One of two crossing blades of hand hedge shears, in one piece with the shank that enters its handle. 100,000 a year, used in wet hedges.

Datum: pivot centre on the shear face; y toward the tip, x toward this blade's handle, z toward the bolt's head.

- Pivot bolt: neck 9.5 mm across, with flats 8.04 mm apart facing ±y. The blade must not turn on it.
- Handle axis: starts at (30, -64.2, -9.7), leans 10° outward and drops 12° below the shear face.
- Handle socket: slot 18.92 x 3.34 mm, its floor 100 mm along that axis. A 4 mm pin crosses the slot's thickness at 11.5 mm.
- The opposite blade slides on the shear face. Its shank lies in the handles' plane, with a flat stop face at x = 0, 53 to 58 mm behind the pivot.
- At least 150 mm of clipping edge, and a place for 10 mm green stems.
- Moment at the pivot: 75 N m.

The blade needs a hard edge and a tough shank in one piece, so it is stamped from 3.42 mm C45 strip, then hardened. Grinding takes 0.1 mm off the shear face, and a 25° bevel about 7 mm wide makes the edge.

It runs 214 mm from the pivot. A notch 4.3 mm deep, 29 mm out, takes thick stems where the leverage is greatest. Its front flank steepens to 20° off square to the edge, to keep a stem from sliding forward.

The pivot hole is oblong, 9.8 x 8.3 mm, and keys on the bolt's flats. Behind it the shank dives 25° and returns 13°, which brings it into the handles' plane at 12°. There its lug meets the other blade's stop. The bends have an 8 mm inside radius, over twice the strip's thickness.

The tang is 19 mm wide, so it presses into the socket by 0.08 mm each way. Its 4.3 mm hole lets the pin through. I estimate 730 MPa at the neck against 1,250; a load test should confirm it.

CAD program (FreeCAD, mm):

```python
"""Upper blade. The origin is on the strip's face before grinding, 0.1 mm below the finished shear face."""

import FreeCAD as App
import Part
from FreeCAD import Vector
from math import cos, degrees, radians, sin, tan

T = 3.42  # 10 gauge strip
GROUND = 0.1  # taken off each shear face after hardening
BLADE_LEN, BACK_X, BACK_TURN = 214, 18, 148
EDGE_X, EDGE_R, EDGE_FROM, EDGE_SWEEP = 16, 1300, 36, 7.5
BEVEL, EDGE_STOCK = 25, 0.2
BEVEL_FROM = 20
NOTCH_Y, NOTCH_IN, NOTCH_R = 31.5, 7.3, 5  # where its flanks would meet
NOTCH_REAR, NOTCH_FRONT = 55, 20  # the steep front flank keeps a stem from sliding out
HEEL_Y, NECK_Y, SHOULDER_X, SHOULDER_Y, NOSE_X, NOSE_Y = 19, 21, 30, 34, 12, 188
WINDOW_X, WINDOW_FROM, WINDOW_TO, LUG_FROM, LUG_TO = 9, 36.5, 46, 51, 62
SOCKET_X, SOCKET_Y, SPLAY = 30, 65, 10  # where each handle starts, and how it leans out
CRANK, STEP, BEND_R, K = 12, 13, 8, 0.43
LOWER_CRANK_AT, UPPER_CRANK_AT = 25, 28
TANG_W, TANG_LEN, TANG_HOLE = 19, 100, 4.3
NECK_D = 9.5
PIVOT_PLAY = 0.3
THREAD_D = 8
PIN_AT = 11.5


def allowance(angle):
    return radians(abs(angle)) * (BEND_R + K * T)


def bend(start, angle):
    """Where the strip goes behind a bend that starts so far behind the pivot; a positive angle is downward."""
    centre = -BEND_R if angle > 0 else T + BEND_R
    turned = App.Placement(Vector(0, -start, centre), App.Rotation(Vector(1, 0, 0), angle))
    return turned * App.Placement(Vector(0, start + allowance(angle), -centre), App.Rotation())


SHANKS = App.Placement(Vector(0, 0, GROUND - T), App.Rotation()) * bend(LOWER_CRANK_AT, CRANK)
DIVE_AT = UPPER_CRANK_AT + allowance(CRANK + STEP)
UPPER_SHANK = (
    App.Placement(Vector(0, 0, -GROUND), App.Rotation())
    * bend(UPPER_CRANK_AT, CRANK + STEP)
    * bend(DIVE_AT, -STEP)
)
OFFSET = (SHANKS.inverse() * UPPER_SHANK).Base
DIVE = OFFSET.z / sin(radians(STEP))
STEP_GAIN = OFFSET.y + DIVE * (1 - cos(radians(STEP)))
BENDS = [(UPPER_CRANK_AT, CRANK + STEP), (DIVE_AT + DIVE, -STEP)]


def on_tang(along, out=0):
    """A point of the flat blank, along the handle's axis and outward from it."""
    c, s = cos(radians(SPLAY)), sin(radians(SPLAY))
    return SOCKET_X + out * c + along * s, out * s - along * c - SOCKET_Y - STEP_GAIN


def outline():
    """The blank's corners (x, y, radius): up the edge's side from the tang's end, and down the back's side."""
    gain, half, sweep = STEP_GAIN, TANG_W / 2, radians(EDGE_SWEEP)
    knee = EDGE_FROM + EDGE_R * tan(sweep / 2)
    rear, front = (NOTCH_IN * tan(radians(flank)) for flank in (NOTCH_REAR, NOTCH_FRONT))
    notch = [(EDGE_X, NOTCH_Y - rear, 2), (EDGE_X - NOTCH_IN, NOTCH_Y, NOTCH_R), (EDGE_X, NOTCH_Y + front, T / 2)]
    edge = [(*on_tang(TANG_LEN, half - 1.5), 2), (*on_tang(TANG_LEN - 10, half), 20), (*on_tang(1, half), 20),
            (SHOULDER_X, -SHOULDER_Y, 35), (BACK_X + 0.5, -NECK_Y, 12), (EDGE_X, 8, 60), *notch,
            (EDGE_X, knee, EDGE_R), (EDGE_X - (BLADE_LEN - knee) * tan(sweep), BLADE_LEN, 3)]
    back = [(-3.5, BLADE_LEN, 3), (-NOSE_X, NOSE_Y, 120), (-BACK_X, BACK_TURN, 100), (-BACK_X, -HEEL_Y, 10),
            (WINDOW_X, -WINDOW_FROM, 4.5), (WINDOW_X, -WINDOW_TO - gain, 4.5), (0, -LUG_FROM - gain, 4), (0, -LUG_TO - gain, 4),
            (*on_tang(-0.6, -half), 2), (*on_tang(TANG_LEN - 10, -half), 20), (*on_tang(TANG_LEN, 1.5 - half), 2)]
    return edge + back


def rounded(corners):
    """The closed wire through the corners, each rounded to its radius."""
    points = [Vector(x, y, 0) for x, y, _ in corners]
    arcs = []
    for i, (_, _, radius) in enumerate(corners):
        corner = points[i]
        to_last = (points[i - 1] - corner).normalize()
        to_next = (points[(i + 1) % len(points)] - corner).normalize()
        half = to_last.getAngle(to_next) / 2
        reach = radius / tan(half)
        middle = (to_last + to_next).normalize() * (radius / sin(half) - radius)
        arcs.append((corner + to_last * reach, corner + middle, corner + to_next * reach))
    edges = []
    for arc, following in zip(arcs, arcs[1:] + arcs[:1]):
        edges.append(Part.Arc(*arc).toShape())
        edges.append(Part.LineSegment(arc[2], following[0]).toShape())
    return Part.Wire(edges)


blank = Part.Face(rounded(outline())).extrude(Vector(0, 0, T))
blank = blank.cut(Part.makeCylinder(TANG_HOLE / 2, 3 * T, Vector(*on_tang(PIN_AT), -T)))

pieces = []
place, front = App.Placement(), -BLADE_LEN - 1
for start, angle in BENDS + [(BLADE_LEN, 0)]:
    # a flat stretch
    stretch = blank.common(Part.makeBox(BLADE_LEN, start - front, 3 * T, Vector(-BLADE_LEN / 2, -start, -T)))
    stretch.Placement = place
    pieces.append(stretch)
    if angle:  # the bend behind it
        sections = []
        for turn in (angle * k / 4 for k in range(5)):
            y = -start - allowance(turn)
            line = Part.makeLine(Vector(-99, y, T / 2), Vector(99, y, T / 2))
            chord = line.common(blank).Edges[0]
            left, right = sorted(vertex.X for vertex in chord.Vertexes)
            section = Part.makePolygon([
                Vector(left, y, 0), Vector(right, y, 0), Vector(right, y, T), Vector(left, y, T), Vector(left, y, 0),
            ])
            section.Placement = place * bend(start, turn)
            sections.append(section)
        pieces.append(Part.makeLoft(sections, True, False, False, 8))
        place, front = place * bend(start, angle), start + allowance(angle)
blade = pieces[0].multiFuse(pieces[1:])

# oblong in the upper blade, to key the bolt
flats = THREAD_D + PIVOT_PLAY
bore = Part.makeCylinder((NECK_D + PIVOT_PLAY) / 2, T).common(
    Part.makeBox(2 * NECK_D, flats, T, Vector(-NECK_D, -flats / 2, 0))
)
blade = blade.cut(bore)

# the shear face is ground flat
blade = blade.cut(
    Part.makeBox(BLADE_LEN, 2 * BLADE_LEN, T, Vector(-BLADE_LEN / 2, -UPPER_CRANK_AT, GROUND - T))
)

# The bevel rises from the shear face and follows the edge's curve.
lead = degrees((EDGE_FROM - BEVEL_FROM) / EDGE_R)
toe, run = EDGE_R - EDGE_STOCK, 1 / tan(radians(BEVEL))
triangle = Part.makePolygon([
    Vector(toe + run, 0, -1),
    Vector(toe + run, 0, T + 1),
    Vector(toe - (T + 1) * run, 0, T + 1),
    Vector(toe + run, 0, -1),
])
bevel = Part.Face(triangle).revolve(Vector(0, 0, 0), Vector(0, 0, 1), lead + EDGE_SWEEP + 1)
bevel.rotate(Vector(0, 0, 0), Vector(0, 0, 1), -lead)
bevel.translate(Vector(EDGE_X - EDGE_R, EDGE_FROM, GROUND))

result = blade.cut(bevel).removeSplitter()
Part.show(result)
```
